The face of a small classroom robot also holds its ultrasonic ranger. Heights are from the top of the deck it stands on, and widths from its middle. Two cans of 16 mm diameter, 26 mm apart and 21 mm up, must look forward through it. The ranger's board lies flat on the back, with M2 screws on a 43 × 16 mm pattern about the same centre, and four solder joints in a row 24.5 mm up stand 1.4 mm proud towards the plate. The deck offers two slots of 3.2 × 7.3 mm at ±16 mm and an M3 screw in the middle that rises up to 6.4 mm. The plate may rise 85 mm. After a forward fall the robot's weight, 3.4 N, can rest on the cans. Yearly need: 3,000.

A flat front with round openings suits laser-cut acrylic, 2.7 mm thick, and the same machine scores the visor line 0.3 mm deep. The eye holes are 16.6 mm, which gives the cans 0.3 mm all round. A 5.6 mm high window between the eyes makes room for the solder joints, so the board can lie flat.

Two 7 mm tabs locate the plate, and a nut in a T-slot pulls it down. The slot is 6.6 mm deep, enough for the screw's tip, and leaves 2.5 mm below the mouth.

The head is 64 mm wide, 74.4 mm over its slotted ears, and 67.5 mm high with the antennae. The joint is weak fore and aft: 3.4 N at 21 mm, held over half the plate's thickness, pulls the screw with 71 / 1.35 = 53 N. A fall test must show whether that holds.

The model, in CadQuery:

```python
"""Face plate. z = T is the front."""

import cadquery as cq

T = 2.7
TAB_LEAD_IN = 0.4
M3_HOLE = 3.2
M2_HOLE = 2.2
NUT_POCKET_W, NUT_POCKET_H = 5.7, 2.7  # for an ISO 4032 M3 nut
NUT_SEAT = 2.8  # from a plate's shoulder to its nut
HEAD_R, EYE_H, EYE_PITCH, EYE_HOLE = 32.0, 21.0, 26.0, 16.6
CHEEK_R, CHIN_H, NECK_W = 10.0, 3.2, 52.0
EAR_SPAN, EAR_H, EAR_AT, EAR_SLOT = 74.4, 16.4, 20.2, (3.2, 11.4)
BALL_D, BALL_AT, STALK_W, STALK_ANGLE = 11.0, (9.8, 62.0), 3.2, 38
BRIDGE_H, BRIDGE_AT = 5.6, 23.4
MOUTH_W, MOUTH = 3.4, ((-3.2, 12.2), (0, 10.8), (3.2, 12.2))
FACE_TAB, FACE_TAB_AT = 7.0, 16.0
FACE_SLOT_DEPTH = 6.6
VISOR_W, VISOR_LOW, VISOR_HIGH, VISOR_R = 55.0, 5.9, 40.0, (4.5, 13.0)
SCORE_W, SCORE_DEPTH = 0.15, 0.3
RANGER_HOLES = (43.0, 16.0)
ABOVE = (True, False, False)


def t_slot(depth):
    """Screw channel and nut pocket, from a shoulder on y = 0 toward +y."""
    channel = cq.Workplane().box(M3_HOLE, depth, T, centered=ABOVE)
    pocket = cq.Workplane(origin=(0, NUT_SEAT, 0)).box(
        NUT_POCKET_W, NUT_POCKET_H, T, centered=ABOVE
    )
    return channel.union(pocket)


def tab(width):
    """From a shoulder on y = 0 toward -y, with a lead-in at both corners."""
    return (
        cq.Workplane(origin=(0, -T, 0))
        .box(width, T, T, centered=ABOVE)
        .edges("|Z and <Y")
        .chamfer(TAB_LEAD_IN)
    )


def visor(grow=0.0):
    """The outline that is scored round the eyes."""
    return (
        cq.Workplane(origin=(0, VISOR_LOW - grow, T - SCORE_DEPTH))
        .box(VISOR_W + 2 * grow, VISOR_HIGH - VISOR_LOW + 2 * grow, SCORE_DEPTH, centered=ABOVE)
        .edges("|Z and <Y")
        .fillet(VISOR_R[0] + grow)
        .edges("|Z and >Y")
        .fillet(VISOR_R[1] + grow)
    )


def mouth():
    """A round-ended slot along the arc through the MOUTH points."""
    half, rise = MOUTH[2][0], MOUTH[2][1] - MOUTH[1][1]
    radius = (half**2 + rise**2) / (2 * rise)
    centre = MOUTH[1][1] + radius
    outer, inner = [
        [(x * k, centre + (y - centre) * k) for x, y in MOUTH]
        for k in (1 + MOUTH_W / 2 / radius, 1 - MOUTH_W / 2 / radius)
    ]
    return (
        cq.Workplane()
        .moveTo(*outer[0])
        .threePointArc(outer[1], outer[2])
        .tangentArcPoint(inner[2], relative=False)
        .threePointArc(inner[1], inner[0])
        .tangentArcPoint(outer[0], relative=False)
        .close()
        .extrude(T)
    )


face = (
    cq.Workplane()
    .moveTo(HEAD_R, EYE_H)
    .threePointArc((0, EYE_H + HEAD_R), (-HEAD_R, EYE_H))
    .lineTo(-HEAD_R, CHIN_H)
    .lineTo(HEAD_R, CHIN_H)
    .close()
    .extrude(T)
    .edges("|Z and <Y")
    .fillet(CHEEK_R)
)
face = face.union(cq.Workplane().box(NECK_W, EYE_H, T, centered=ABOVE))
for side in (-1, 1):
    face = face.union(tab(FACE_TAB).translate((side * FACE_TAB_AT, 0, 0)))

ears = cq.Workplane(origin=(0, EAR_AT, 0))
face = face.union(
    ears.box(EAR_SPAN, EAR_H, T, centered=(True, True, False)).edges("|Z").fillet(3.5)
)
face = face.cut(
    ears.rarray(2 * HEAD_R + EAR_SLOT[0] - 0.4, 1, 2, 1)
    .rect(*EAR_SLOT)
    .extrude(T)
    .edges("|Z")
    .fillet(1.2)
)

for side in (-1, 1):  # antennae
    stalk = cq.Workplane(origin=(0, -15, 0)).box(STALK_W, 15, T, centered=ABOVE)
    face = face.union(
        cq.Workplane()
        .circle(BALL_D / 2)
        .extrude(T)
        .union(stalk)
        .rotate((0, 0, 0), (0, 0, 1), -side * STALK_ANGLE)
        .translate((side * BALL_AT[0], BALL_AT[1], 0))
    )

eyes = cq.Workplane(origin=(0, EYE_H, 0))
face = (
    face.cut(eyes.rarray(EYE_PITCH, 1, 2, 1).circle(EYE_HOLE / 2).extrude(T))
    .cut(eyes.rarray(*RANGER_HOLES, 2, 2).circle(M2_HOLE / 2).extrude(T))
    # room for the ranger's solder joints
    .cut(cq.Workplane().center(0, BRIDGE_AT).rect(EYE_PITCH, BRIDGE_H).extrude(T))
    .cut(mouth())
    .cut(t_slot(FACE_SLOT_DEPTH))
    .cut(visor(SCORE_W / 2).cut(visor(-SCORE_W / 2)))
)

result = face
```
